- Joins the wall of a peroxide mist chamber to its removable floor, and seals it.
- Datum: the chamber's axis, on top of the floor.
- The floor is a flat stainless disc, 200 across and 2.5 thick.
- The wall is polypropylene pipe, 160 outside with a 5 mm wall. It must join this part for good, without a leak.
- The seal is an O-ring, 155 inside and 3 thick. Squeezed, it pushes back with about 1.1 kN.
- Six M4 screws on a 182 mm circle, the first at 30 degrees, draw the parts together. Steel sleeves, 6 outside and 12 long, take their preload; washers 12 across bear on this part.
- Liquid stands about 29 deep inside.
- 200 a year.

The pipe is polypropylene and the joint must never leak, so the flange is polypropylene too and is welded on. It is routed from 15 mm plate and faced on both sides to between 11.9 and 12 mm, the length of the sleeves. Plate sold as 12 mm can be 0.4 mm off. Too thick, and the screws clamp the plastic instead of the sleeves; too thin, and the ring lifts the flange against the washers and keeps only 0.7 - 0.4 = 0.3 mm of its squeeze.

From above comes a socket 160.3 mm across and 6 deep, in which the pipe stands centred for welding. The bore below it is 150 mm, flush with the pipe's inside.

Turned over, the plate gets the O-ring's groove, 4 wide and 2.3 deep. That squeezes the ring by 0.7 mm, or 23%, once the flange lies on the floor. The groove's inner edge is 156 mm across, a little more than the ring's 155. The ring clings there and doesn't drop out when the chamber is lifted off. Socket and groove lie above each other and leave 3.7 mm between them.

Plastic creeps under screws, so the holes are 6.2 mm and pass the sleeves. The washers then press with only 1,100 / (6 × 83) = 2.2 MPa.

CAD program (CadQuery, mm):

```python
"""Chamber flange. The wall stands in its socket; the O-ring lies in its underside."""

import cadquery as cq

FLOOR_R = 100
FLOOR_PCD = 182
CHAMBER_D = 160
CHAMBER_WALL = 5
WELD_GAP = 0.3
FLANGE_T = 12
FLANGE_SOCKET = 6
GASKET_GROOVE = (4, 2.3)
GASKET_R = 80
SLEEVE_HOLE = 6.2

result = (
    cq.Workplane("XY")
    .circle(FLOOR_R)
    .circle(CHAMBER_D / 2 - CHAMBER_WALL)
    .extrude(FLANGE_T)
    .faces(">Z")
    .workplane()
    .polarArray(FLOOR_PCD / 2, 0, 360, 6)
    .hole(SLEEVE_HOLE)
    .faces(">Z")
    .workplane()
    .circle((CHAMBER_D + WELD_GAP) / 2)
    .cutBlind(-FLANGE_SOCKET)
    .faces("<Z")
    .workplane()
    .circle(GASKET_R + GASKET_GROOVE[0] / 2)
    .circle(GASKET_R - GASKET_GROOVE[0] / 2)
    .cutBlind(-GASKET_GROOVE[1])
)
```
